- Closes the front or rear of a box that joins a landing pod to the wing spar.
- Side plates of the box: inner faces 280 mm apart.
- Datum: wing underside, below the spar axis. The web starts 215 mm ahead of or behind the axis, 10 mm up.
- It ends where it touches a round cuff, 207.4 mm across, centred 139.6 mm up.
- Plates and cuff are 6061 aluminium; the cuff's wall is 1.9 mm.
- Cables up to 15 mm thick, with plugs 40 mm across, pass through it by hand.
- Load: a wheel's side load tries to fold the box sideways, and puts up to 1.5 kN on one web.
- 24 a year.

Two plates on a round cuff would fold sideways like a parallelogram. A flat sheet between them stops that by shear, 1.5 kN at most.

The sheet leaves its foot at 55° and meets the cuff as a tangent. There it lies flat against the curve and needs no shaped edge. That fixes a rectangle of 280 × 229 mm.

I use 1.9 mm 6061-T6, the same alloy and thickness as the cuff, so both heat evenly in the weld.

One hole of 130 mm, centred 100 mm up from the foot, lets several cables and a hand-held plug through. It leaves 75 mm at each side, so the shear stress is 1,500 N / (150 × 1.9 mm²) = 5.3 MPa. The size of the hole is therefore set by access, not strength. The blank is cut by laser and needs no bend.

The part in CadQuery (millimetres):

```python
"""Hanger web. Closes the box between its side plates, up to the cuff; the cables pass its hole.
Drawn flat: the origin is the middle of its foot edge, Y runs up the sheet to the cuff, and z = 0 is the face that touches the cuff."""

import math
import cadquery as cq

CHORD = 2440
AIRFOIL = [(CHORD, 2, 0), (2040, 42, 5000), (965, 221, 3700), (379, 207, 1400), (70, 97, 280), (0, 22, 50),
           (0, -29, 42), (93, -65, 340), (321, -84, 2000), (CHORD, -2, 0)]
SLIDE = 0.2
SPAR_Y = 690
SPAR_Z = 70
SPAR_D = 203.2
HANGER_GAP = 280
CUFF_T = 1.9
HANGER_WEB_FOOT = (-215, 10)
HANGER_WEB_HOLE = 130
HANGER_WEB_HOLE_AT = 100
CUFF_D = SPAR_D + 2 * (SLIDE + CUFF_T)


def cos(degrees):
    return math.cos(math.radians(degrees))


def height(y, first, second):
    """z at y on the airfoil's straight between two corners."""
    (y0, z0, _), (y1, z1, _) = AIRFOIL[first], AIRFOIL[second]
    return z0 + (z1 - z0) * (y - y0) / (y1 - y0)


BELLY_SLOPE = math.degrees(math.atan(height(1, -2, -1) - height(0, -2, -1)))
BELLY_DROP = (SPAR_Z - height(SPAR_Y, -2, -1)) * cos(BELLY_SLOPE)  # from the spar's axis to the underside


def tangent(foot, radius):
    """Length of the straight from a point ahead of the spar up to a circle about it."""
    reach = math.hypot(foot[0], BELLY_DROP - foot[1])
    return math.sqrt(reach**2 - radius**2)


HANGER_WEB_L = tangent(HANGER_WEB_FOOT, CUFF_D / 2)

result = (
    cq.Workplane("XY")
    .center(0, HANGER_WEB_L / 2)
    .rect(HANGER_GAP, HANGER_WEB_L)
    .center(0, HANGER_WEB_HOLE_AT - HANGER_WEB_L / 2)
    .circle(HANGER_WEB_HOLE / 2)
    .extrude(CUFF_T)
)
```
